- Seals a 12 mm terminal stem where it leaves the top of a porcelain bushing. The stem is plain and round here; its M12 thread starts at least 20 mm above the bushing's top.
- Datum: the bushing's flat top, z = 0, with a 14 mm bore round the stem.
- A porcelain cap comes down over it and stops hard. The room left is 7 mm high: 29 mm across at the foot, 28 mm at z = 3, then a 45° cone from 24 mm down to 16 mm at the roof.
- The surfaces are glazed and unground; the stem may sit off centre.
- Mineral oil or nitrogen inside, −31 to +27 kPa; −25 °C outdoors up to hot oil.
- It must go on and come off from outside, over the thread.
- 10,500 a year.

The cap's cone can do the sealing work if the ring has a matching shoulder: pressed down, it is wedged inward onto the stem. So I mould a conical ring rather than use a flat washer, which would press only on the two porcelain faces.

It is 22 mm across with a 45° shoulder up to 16 mm. The bore is 11.5 mm, so it stretches onto the 12 mm stem and grips before the cap arrives. Free height is 8.5 mm in a room of 7, a squeeze of 1.5 mm.

Rubber does not compress, so the room must not be full. The ring has about 2,070 mm³ and the room 2,420, or 86%, which leaves space for swelling in oil and for uneven porcelain.

NBR stands mineral oil. The bore and outer side have slight draft, so the ring leaves a simple compression mould.

CAD program (OpenSCAD, mm):

```openscad
// Rod seal. A conical ring, stretched over the stem.

$fn = 96;

DRAFT = 1;
GLAND_H = 7;
GLAND_TOP_R = 8;
// fills 86% of its gland
SEAL_D = 22;
SEAL_BORE = 11.5;
SEAL_SQUEEZE = 1.5;

// What a drafted face gains over this height.
function lean(height, angle = DRAFT) = height * tan(angle);

height = GLAND_H + SEAL_SQUEEZE;
r = SEAL_D / 2;
side = height - (r - GLAND_TOP_R);

// The half section (r, z) of a round piece.
module half_section() {
    polygon([
        [SEAL_BORE / 2 + lean(height, DRAFT / 2), 0],
        [r + lean(side), 0],
        [r, side],
        [GLAND_TOP_R, height],
        [SEAL_BORE / 2, height]
    ]);
}

rotate_extrude() half_section();
```
